Take the middle of a small robot's flat torso top as datum: the head stands there, shows a face on a display, and must bear a push of 20 N from any side, 32 mm up. The top supports it from 7.6 mm in front to 7.6 mm behind, with 1.6 mm pilot holes 19.8 mm to each side and 3.6 mm in front; a door slides up 9 mm in front, a speaker box begins 23.5 mm to the left, a housing stands 19.5 mm behind, and the display's lead rises 14 mm behind. The display board is 27.3 x 27.3 x 1.2 mm, with holes 23.3 x 23.5 mm apart and 1.6 mm of glass on its front, and a 1.5 mm lid closes the back with two screws, 10 mm to each side and 2.4 mm up; 400 heads a year.

The worst push comes from behind. It tips the head about the support's front edge, only 4 mm in front of the screws: 20 x 32 / 4 = 160 N, or 80 N on each. Two ears, 9 mm wide and 2.4 mm thick, take it. Small gussets shorten the lever to 2.6 mm, and the stress there is 24 MPa.

It is a PLA filament print, face on the bed and open back up. The ears' stress then runs along the layers, and the display goes in from behind.

- Pads 2 mm high carry the display's corners, so the 1.6 mm glass stays 0.4 mm off the face.
- The room inside is 28.4 mm wide, 0.55 mm a side more than the board.
- The floor is 4.4 mm thick because the lid's screws enter it from behind.
- The lower back stops 9 mm behind the datum, so the lead can rise behind it. Higher up the back leans out to 18 mm, still 1.5 mm short of the housing.

CAD program (build123d, mm):

```python
"""Head."""

import math
from build123d import *

GAP = 0.5  # the bevel at the face's edges, and the radius of the window's corners
PILOT, SMALL_PILOT, SCREW_HOLE = 1.6, 1.1, 2.4
PILOT_DEPTH = 7
HEAD_HALF, HEAD_H, HEAD_R = 16, 35, 3
HEAD_FRONT, HEAD_NAPE, HEAD_REAR = -8.5, 9, 18
HEAD_SLOPE = (18, 25)  # heights between which the back leans out
HEAD_FACE_T, HEAD_WALL, HEAD_FLOOR = 2, 1.8, 4.4
WINDOW, WINDOW_Z = (23, 13.5), 20.6
HEAD_EAR_HALF, HEAD_EAR_W, HEAD_EAR_T, HEAD_GUSSET, HEAD_SCREW = 23, 9, 2.4, 1.2, (19.8, -3.6)
HEAD_LID_T = 1.5
HEAD_LID_SCREW = (10, 2.4)
DISPLAY_HOLES = (23.3, 23.5)
DISPLAY_Z = 19
DISPLAY_PAD = 2  # keeps the glass clear of the face
RIGHTWARD = Vector(1, 0, 0)
REARWARD = Vector(0, 1, 0)
HANGING = (Align.CENTER, Align.CENTER, Align.MAX)


def frame(origin, x_dir, z_dir):
    return Location(Plane(origin, x_dir, z_dir))


def front(y):
    """A sketch plane seen from the front: x across, z up."""
    return Plane.XZ.offset(-y)


def side(x):
    """A sketch plane seen from the left side: y across, z up."""
    return Plane.YZ.offset(x)


def block(xs, ys, zs, mode=Mode.ADD):
    """A box between two values on each axis, in the part that is being built."""
    with Locations((sum(xs) / 2, sum(ys) / 2, sum(zs) / 2)):
        Box(*(abs(b - a) for a, b in (xs, ys, zs)), mode=mode)


def bore(places, d, depth):
    """Holes that start at each place and run along its -z."""
    with Locations(*places):
        Cylinder(d / 2, depth, align=HANGING, mode=Mode.SUBTRACT)


HEAD_SCREWS = [(s * HEAD_SCREW[0], HEAD_SCREW[1]) for s in (1, -1)]
DISPLAY_IN_HEAD = frame((0, HEAD_FRONT + HEAD_FACE_T + DISPLAY_PAD, DISPLAY_Z), -RIGHTWARD, REARWARD)
DISPLAY_CORNERS = [(i * DISPLAY_HOLES[0] / 2, j * DISPLAY_HOLES[1] / 2) for i in (-1, 1) for j in (-1, 1)]
LID_SCREWS = [frame((s * HEAD_LID_SCREW[0], HEAD_NAPE, HEAD_LID_SCREW[1]), RIGHTWARD, REARWARD) for s in (1, -1)]


def head_profile(inset=0.0):
    """The back of the head seen from the side, from the floor to the crown."""
    lean = math.atan2(HEAD_REAR - HEAD_NAPE, HEAD_SLOPE[1] - HEAD_SLOPE[0])
    rise = inset * math.tan(lean / 2)
    return [(HEAD_NAPE - inset, 0), (HEAD_NAPE - inset, HEAD_SLOPE[0] + rise), (HEAD_REAR - inset, HEAD_SLOPE[1] + rise), (HEAD_REAR - inset, HEAD_H)]


inner, face = HEAD_HALF - HEAD_WALL, HEAD_FRONT + HEAD_FACE_T
with BuildPart() as part:
    with BuildSketch(side(0)):
        Polygon((HEAD_FRONT, 0), *head_profile(), (HEAD_FRONT, HEAD_H), align=None)
    extrude(amount=HEAD_HALF, both=True)
    fillet(part.edges().filter_by(Axis.Y).group_by(Axis.Z)[-1], HEAD_R)
    chamfer([edge for edge in part.faces().sort_by(Axis.Y)[0].edges() if edge.center().Z > 1], GAP)
    with BuildSketch() as ears:
        with Locations((0, HEAD_FRONT + HEAD_EAR_W / 2)):
            Rectangle(2 * HEAD_EAR_HALF, HEAD_EAR_W)
        fillet(ears.vertices().group_by(Axis.Y)[-1], HEAD_R)
        chamfer(ears.vertices().group_by(Axis.Y)[0], 1.5)
    extrude(amount=HEAD_EAR_T)
    for s in (1, -1):  # gussets at the ears' roots
        with BuildSketch(front(HEAD_FRONT + GAP)):
            Polygon((s * HEAD_HALF, HEAD_EAR_T), (s * (HEAD_HALF + HEAD_GUSSET), HEAD_EAR_T), (s * HEAD_HALF, HEAD_EAR_T + 2 * HEAD_GUSSET), align=None)
        extrude(amount=HEAD_EAR_W - GAP, dir=REARWARD)
    bore([(*screw, HEAD_EAR_T) for screw in HEAD_SCREWS], SCREW_HOLE, HEAD_EAR_T)
    with BuildSketch(front(face)) as room:
        with Locations((0, HEAD_FLOOR)):
            Rectangle(2 * inner, HEAD_H - HEAD_WALL - HEAD_FLOOR, align=(Align.CENTER, Align.MIN))
        fillet(room.vertices().group_by(Axis.Y)[-1], HEAD_R - HEAD_WALL)
    extrude(amount=HEAD_REAR - face, dir=REARWARD, mode=Mode.SUBTRACT)
    block((-inner, inner), (HEAD_NAPE - HEAD_LID_T, HEAD_NAPE), (0, HEAD_FLOOR), Mode.SUBTRACT)  # rebate for the lid
    with BuildSketch(front(HEAD_FRONT)):
        with Locations((0, WINDOW_Z)):
            RectangleRounded(*WINDOW, GAP)
    extrude(amount=HEAD_FACE_T, dir=REARWARD, mode=Mode.SUBTRACT)
    with BuildSketch(Plane(DISPLAY_IN_HEAD)):  # pads under the display's corners
        with Locations(*[(x * 1.03, y * 1.03) for x, y in DISPLAY_CORNERS]):
            Rectangle(5, 4.4)
    extrude(amount=-DISPLAY_PAD)
    bore([DISPLAY_IN_HEAD * Pos(*corner) for corner in DISPLAY_CORNERS], SMALL_PILOT, DISPLAY_PAD + HEAD_FACE_T - 0.6)
    bore(LID_SCREWS, PILOT, PILOT_DEPTH)

result = part.part
```
